Two equal rods cross the pelvis of a toy robot, one 17 mm above the other and 30 mm behind it, and carry both legs. One part should serve in both places. Distances are from the robot's middle, alike on both sides.

- Body: bearing tubes with a 5.12 mm bore, ending at 19.7 mm.
- Legs: they rock on the upper rod from 20 mm outward. A bar inside each leg rocks on the lower one.
- On the lower rod, a standard E-clip (DIN 6799, size 4, 0.7 mm thick) holds each leg on. Its inner face is at 48.7 mm.
- The legs' pockets for the upper rod end at 51.8 mm.
- Worst load: 25 N sideways at a foot, 156 mm below the upper rod.
- Dry indoor use; must not rust in a shop's damp store. 200,000 a year.

Bending sets the diameter, and the tubes allow 5 mm. If one rod took the whole push, 25 × 156 = 3,900 N mm on a section modulus of 12.27 mm³ gives 318 MPa where it leaves the tube. That is near the limit of drawn low-carbon steel, so the design counts on the second rod to share it, and a test must show that it does.

The rod is cut from C10C wire and zinc plated. It is 103 mm long, which leaves 0.3 mm at each pocket, and its ends are pointed by 0.5 mm for threading through.

Grooves 4 mm in diameter and 0.75 mm wide are rolled near both ends. They lie at 48.7 mm, where hardly any bending is left. The upper rod has them too and leaves them empty; that costs less than a second part.

The part in CadQuery (millimetres):

```python
"""Hip rod, upright with one end on z = 0. The robot's middle is at z = 51.5, and RETAINER_X counts from there."""

import cadquery as cq

ROD_D = 5
HIP_ROD_L = 103
RETAINER_X = 48.7
RETAINER_GROOVE = 4
RETAINER_T = 0.7


def wire_pin(d, length):
    return cq.Workplane("XY").circle(d / 2).extrude(length).edges("%CIRCLE").chamfer(d / 10)


def rod_grooves():
    """Where each groove for an E-clip begins and ends."""
    near, far = HIP_ROD_L / 2 - RETAINER_X - RETAINER_T - 0.05, HIP_ROD_L / 2 - RETAINER_X
    return [(near, far), (HIP_ROD_L - far, HIP_ROD_L - near)]


rod = wire_pin(ROD_D, HIP_ROD_L)
for z0, z1 in rod_grooves():
    groove = cq.Workplane("XY", origin=(0, 0, z0)).circle(ROD_D).circle(RETAINER_GROOVE / 2).extrude(z1 - z0)
    rod = rod.cut(groove)

result = rod
```
